In a cleaning robot the battery pack lies in a closed bay and must not rattle. Something is needed between the pack and the bay's roof. Datum: middle of the pack's top.
- The pack weighs 200 g and is 70 mm long and 37 mm wide. Its top is flat for 18.5 mm across the middle, then rounds off with a 9.25 mm radius.
- The flat roof lies 1.4 mm above the pack. It has an opening for the battery's connector that starts 36 mm from the datum along the pack's length.
- The pack is pushed in from below and held by a screwed hatch. It comes out for replacement, and the part should stay in the robot.
- Room temperature to about 45 °C.
- One per robot, 150,000 a year.

The gap varies with the tolerances of pack, bay and hatch, so the filler has to be soft. A foam sheet 2 mm thick is squeezed by 0.6 mm in the 1.4 mm gap. It presses the pack onto the hatch and still fills the gap if the parts come out a few tenths small.

The pad is a plain rectangle of 60 × 28 mm with 2 mm corners, die cut from sheet. It ends 6 mm short of the connector's opening. At 28 mm wide it covers the pack's flat top and the start of both curves, so it also resists sideways rocking. It is glued to the roof and stays there when the pack is changed.

CAD program (CadQuery, mm):

```python
"""Battery pad."""

import cadquery as cq

PACK_PAD = (60, 28, 2)

length, width, thick = PACK_PAD
result = (
    cq.Workplane("XY")
    .box(length, width, thick, centered=(True, True, False))
    .edges("|Z")
    .fillet(2)
)
```
